Forty a year, please: a skirt for the inner side of an AGV's wheel pod, to keep swarf, rags and cable ends away from the wheel.

Lengths are from the wheel's steering axis, positive toward the vehicle's end; heights are from the floor. The pod's steel wall is flat, begins 25 mm above the floor and ends at +379 mm. The lugs of the swing links stand close to it from −162 mm backwards, so keep clear of them. When the body is lowered, its own lugs come down beside the wall too, 11.5 mm from it, from +326 mm to the wall's end. A steel strip, 2 mm thick, will clamp the skirt against the wall between heights 30 and 49 mm. Its screws go into four M5 threads in the wall, 40 mm above the floor, at −140, +25, +190 and +355 mm.

The floor is concrete with joints up to 5 mm high. Oil drips are likely. Now and then the skirt will drag over something higher, and it must survive that.

It must give way when it meets something and then hang straight again, so it is a strip of rubber. NBR stands the oil. I cut it flat from 3 mm sheet by laser, which needs no mould.

The lower edge hangs 7 mm above the floor, 2 mm over the highest joint, so the skirt does not wear in normal travel. It reaches 18 mm below the steel wall, and that free part can fold aside. The upper edge is at 49 mm, level with the clamp strip, which grips the top 19 mm.

Lengthways it runs from −160 mm, just clear of the link lugs, to the wall's end at +379 mm: 539 mm in all.

Four 5.5 mm holes, 165 mm apart and 40 mm above the floor, take M5 screws through strip and skirt. The strip spreads their force, so the rubber does not tear at the holes. The screws have button heads, 2.75 mm high: with skirt and strip they stand out 7.75 mm from the wall, which leaves 3.75 mm to the lugs of the lowered body.

The part in OpenSCAD (millimetres):

```openscad
// Inner skirt.

$fn = 96;

pod_l = 379;
skirt_z = 7;
skirt_t = 3;
strip_top = 49;
skirt_screw_z = 40;
skirt_start = -160;
skirt_end = pod_l;
skirt_screws = [-140, 25, 190, 355];
clearance_m5 = 5.5;
eps = 0.01;

module through(d, points) {
    for (p = points)
        translate([p[0], p[1], -eps])
            cylinder(d = d, h = skirt_t + 2 * eps);
}

difference() {
    translate([skirt_start, skirt_z, 0])
        cube([skirt_end - skirt_start, strip_top - skirt_z, skirt_t]);
    through(clearance_m5, [for (u = skirt_screws) [u, skirt_screw_z]]);
}
```
